- Sheet for the core of an 8-pole motor rotor, 67.5 mm long, at 2000 rpm.
- Shaft: 34 mm, with one key 5 mm wide that stands 2 mm proud along 58 mm. Peak torque 26 N m.
- Magnets: eight arcs round the core, each 38 degrees wide, inner radius 32.05 mm, glued on. They must be evenly spaced without a jig.
- The core is three equal packs. Against cogging, each pack's poles must stand 5 degrees further round than the last, all on the same straight key.
- The stator's sheets have a 72 mm bore, and what falls out of it is scrap unless used here.
- Wanted: low inertia, and as few kinds of sheet as possible.
- 2.7 million a year.

One sheet can serve all three packs if the key's notch, not the key, makes the offset. The sheet has three notches, one in the middle and one 130 degrees to each side of it. Three poles are 135 degrees, so moving to the next notch shifts the poles by 5.

It is blanked from the disc inside the 72 mm stator bore, in the same die and the same 0.5 mm M400-50A, and so costs no strip. The core is 64 mm across. Eight nibs, 3.3 mm wide and 0.8 mm proud, fit between the magnets with about 0.3 mm to spare at each side.

Eight 6.5 mm holes save inertia. They lie under the middle of each magnet, where the flux parts to both sides. The key's flank sees 26 N m / 18 mm = 1440 N over 58 x 2 mm, or 12 MPa. The two empty notches leave some unbalance, to be corrected on the finished rotor.

CAD program (FreeCAD, mm):

```python
"""Rotor lamination."""

import math

import FreeCAD as App
import Part
from FreeCAD import Vector

SHEET = 0.5  # with its varnish
POLES = 8
MAGNET_RINGS = 3
SKEW = 5
CORE_D, CORE_BORE, CORE_HOLE, CORE_HOLE_PCD, NIB = 64, 34, 6.5, 51, (1.6, 3.3)
CORE_KEY = 5
NOTCH_PLAY = 0.05
NOTCH_DEEP = 2.3
NOTCH_STEP = 3 * 360 / POLES - SKEW  # each pack goes on the key by another of the sheet's three notches, which sets its skew

ORIGIN = Vector(0, 0, 0)
Z = Vector(0, 0, 1)


def core_bore():
    bore = Part.makeCylinder(CORE_BORE / 2, SHEET)
    width = CORE_KEY + NOTCH_PLAY
    notch = Part.makeBox(2 * NOTCH_DEEP, width, SHEET, Vector(CORE_BORE / 2 - NOTCH_DEEP, -width / 2, 0))
    notch = notch.makeFillet(0.3, [e for e in notch.Edges if e.BoundBox.ZLength > SHEET / 2])
    notches = [notch.rotated(ORIGIN, Z, (i - 1) * NOTCH_STEP) for i in range(MAGNET_RINGS)]
    return bore.multiFuse(notches).removeSplitter()


def corner(start, centre, end):
    middle = (start - centre) + (end - centre)
    middle.normalize()
    return Part.Arc(start, centre + middle * (start - centre).Length, end).toShape()


def plate_outline():
    r = 0.3
    radius = CORE_D / 2
    top = radius + NIB[0] / 2
    half = NIB[1] / 2
    pitch = 360 / POLES

    # one nib on +x, with its root and tip corners rounded, and the rim up to the next nib
    root_x = math.sqrt((radius + r) ** 2 - (half + r) ** 2)
    root_1 = Vector(root_x, -half - r, 0)
    root_2 = Vector(root_x, half + r, 0)
    rim_1 = root_1 * (radius / (radius + r))
    rim_2 = root_2 * (radius / (radius + r))
    rim_middle = App.Rotation(Z, pitch / 2).multVec(Vector(radius, 0, 0))
    rim_end = App.Rotation(Z, pitch).multVec(rim_1)
    side_1, side_2 = Vector(root_x, -half, 0), Vector(top - r, -half, 0)
    tip_1, tip_2 = Vector(top, -half + r, 0), Vector(top, half - r, 0)
    side_3, side_4 = Vector(top - r, half, 0), Vector(root_x, half, 0)
    nib = [
        corner(rim_1, root_1, side_1),
        Part.LineSegment(side_1, side_2).toShape(),
        corner(side_2, Vector(top - r, -half + r, 0), tip_1),
        Part.LineSegment(tip_1, tip_2).toShape(),
        corner(tip_2, Vector(top - r, half - r, 0), side_3),
        Part.LineSegment(side_3, side_4).toShape(),
        corner(side_4, root_2, rim_2),
        Part.Arc(rim_2, rim_middle, rim_end).toShape(),
    ]

    # nibs space the magnets
    return Part.Wire([e.rotated(ORIGIN, Z, (i + 0.5) * pitch) for i in range(POLES) for e in nib])


plate = Part.Face(plate_outline()).extrude(Vector(0, 0, SHEET))
hole = Part.makeCylinder(CORE_HOLE / 2, SHEET, Vector(CORE_HOLE_PCD / 2, 0, 0))
holes = [hole.rotated(ORIGIN, Z, i * 360 / POLES) for i in range(POLES)]
sheet = plate.cut([core_bore()] + holes)

result = sheet
Part.show(result)
```
